Air is drawn down through a robot's body and blown out of a vent near its base. Design the part that holds the fan at the vent.
- Fan: 60 × 60 × 15 mm, 40 g, round mouth Ø57, four M3 screws on a 50 mm square. Its back face is the datum, and its centre stands 47 mm above the base plate.
- Base plate: two M4 threads, 15 mm inward of the datum and 20 mm to each side of the fan's centre line.
- The cover curves past in front of the fan, so nothing but the fan may stand forward of the datum.
- The body rides no shocks beyond normal handling.
- 150 a year.

A 40 g fan needs little more than a place to stand. I use one piece of 2 mm 5052 sheet, laser cut and bent once.

The foot runs 22 mm inward from the fan's face, so both M4 screws are on the side away from the cover. The upright is 64 mm wide and 79 mm high, 2 mm more than the fan at each side and at the top. Its Ø57 hole matches the fan's mouth and does not throttle it, and leaves 3.5 mm of sheet at the narrowest point.

The four Ø3.4 holes are 7 mm from the side edges, with room for nuts behind. The bend has a 2 mm inside radius, equal to the sheet's thickness. The foot's holes are Ø4.5, which gives a little play to line the fan up with the vent.

The part in CadQuery (millimetres):

```python
"""Fan bracket."""

import cadquery as cq

VENT_Z = 59
PLATE_T = 12
PANEL_T = 2
PANEL_R = 2
FAN_X = 90
FAN_HOLES = 50
FAN_FOOT = 22
FAN_SCREWS = [(FAN_X - 15, y) for y in (-20, 20)]
CLEAR = {2: 2.4, 3: 3.4, 4: 4.5, 5: 5.5, 6: 6.6}

t, middle = PANEL_T, VENT_Z - PLATE_T
bend = PANEL_R + t
top = middle + 32

part = (
    cq.Workplane("XZ")
    .moveTo(-FAN_FOOT, 0)
    .lineTo(-bend, 0)
    .tangentArcPoint((0, bend), relative=False)
    .lineTo(0, top)
    .lineTo(-t, top)
    .lineTo(-t, bend)
    .tangentArcPoint((-bend, t), relative=False)
    .lineTo(-FAN_FOOT, t)
    .close()
    .extrude(32, both=True)
)

panel = cq.Workplane("YZ", origin=(0, 0, middle))
foot = cq.Workplane("XY", origin=(0, 0, t))
part = (
    part.copyWorkplane(panel)
    .pushPoints([(0, 0)])
    .hole(57, t)
    .copyWorkplane(panel)
    .rarray(FAN_HOLES, FAN_HOLES, 2, 2)
    .hole(CLEAR[3], t)
    .copyWorkplane(foot)
    .pushPoints([(x - FAN_X, y) for x, y in FAN_SCREWS])
    .hole(CLEAR[4], t)
)

result = part
```
